- Carries a drone's battery on top of its plastic tank.
- Datum: the craft's centre, on the level of the four boss tops; nose toward -y.
- Bosses: M4 threads at (±95, ±88). The tank's surface lies 2 mm below their tops, and 3.5 mm below ahead of y = -120, where the stop post's M4 button screw has its 2.2 mm high head under the part.
- Battery: 175 mm wide, 106 mm high, 5 kg, lying from y = -122 to 115. It is changed at every refill, without tools.
- Two 25 mm wide straps go round battery and part together, at y = ±55.
- A stop post with an M4 thread stands at y = -130, against sliding forward.
- Room: tank walls at x = ±107 and y = 128; a raised pad at y = -175.
- Landings of 3 g press down with 147 N.
- Splashes of pesticide. 2,000 a year; light and cheap.

The load is mostly the battery's weight, spread over four bosses, with the tank 2 mm below to catch any sag. A flat sheet is enough. Phenolic laminate, 2.5 mm thick, is light, stiff and indifferent to splashes. It is cut on a router, so no tool has to be paid for.

The plate is 204 mm wide and runs from y = -174 to 122, inside the tank's walls. Four slots, 30 × 4 mm, stand at the battery's edges, 88 mm from the middle. The 25 mm straps pass through them and pull straight down the battery's sides.

Toward the nose the sheet narrows to a tongue, which carries the stop post's screw hole and a 20 mm hole ahead of it. Rows of slanted slots on both sides of the middle line take out weight. Corners are rounded to 6 mm.

The part in FreeCAD (millimetres):

```python
"""Battery tray."""

import FreeCAD as App
import Part
from FreeCAD import Vector

SIDES = (1, -1)


def four(x, y):
    return [(x * i, y * j) for j in SIDES for i in SIDES]


CLEAR = {3: 3.4, 4: 4.5, 5: 5.5, 6: 6.6}
TRAY_W, TRAY_T, TRAY_FRONT, TRAY_REAR, TONGUE_TIP, TRAY_SCREWS = 204, 2.5, -111, 122, -174, four(95, 88)
KNOB_Y, FINGER_Y, FINGER_D = -130, -151, 20
BATTERY = (175, 237, 106)
STRAP_Y = 55
STRAP_T = 1.5


def mirrored(half):
    """A right half, completed about x = 0."""
    return [*half, *((-x, y) for x, y in half[::-1] if x)]


def plate(points, radius, holes, thickness):
    """A polygon with rounded corners and round holes, standing on z = 0."""
    corners = [Vector(x, y, 0) for x, y in points]
    face = Part.Face(Part.makePolygon([*corners, corners[0]]))
    body = face.extrude(Vector(0, 0, thickness))
    body = body.makeFillet(radius, [e for e in body.Edges if e.BoundBox.ZLength > thickness / 2])
    return body.cut([Part.makeCylinder(d / 2, thickness, Vector(x, y, 0)) for d, places in holes.items() for x, y in places])


def slot(a, b, width, thickness):
    """A slot whose round ends are centred on a and b."""
    a, b = Vector(*a, 0), Vector(*b, 0)
    along = (b - a).normalize() * (width / 2)
    side = Vector(-along.y, along.x, 0)
    wire = Part.Wire([
        Part.LineSegment(a - side, b - side).toShape(),
        Part.Arc(b - side, b + along, b + side).toShape(),
        Part.LineSegment(b + side, a + side).toShape(),
        Part.Arc(a + side, a - along, a - side).toShape(),
    ])
    return Part.Face(wire).extrude(Vector(0, 0, thickness))


TRAY_HOLES = {CLEAR[4]: [*TRAY_SCREWS, (0, KNOB_Y)], FINGER_D: [(0, FINGER_Y)]}
STRAP_X, TRAY_SLOT = BATTERY[0] / 2 + STRAP_T / 2, 4
TRAY_SLOTS = [*(((x, y - 13), (x, y + 13)) for x, y in four(STRAP_X, STRAP_Y)), *(((side * 18, y), (side * 52, y - 20)) for side in SIDES for y in range(-25, 88, 16)),
              *(((x, -11), (x, 11)) for x in (0, 70, -70, 80, -80, 94, -94))]


def make_battery_tray():
    half = TRAY_W / 2
    points = mirrored([(21, TONGUE_TIP), (45, TRAY_FRONT), (half, TRAY_FRONT), (half, TRAY_REAR - 14), (half - 14, TRAY_REAR)])
    tray = plate(points, 6, TRAY_HOLES, TRAY_T)
    return tray.cut([slot(a, b, TRAY_SLOT, TRAY_T) for a, b in TRAY_SLOTS])


result = make_battery_tray()
Part.show(result)
```
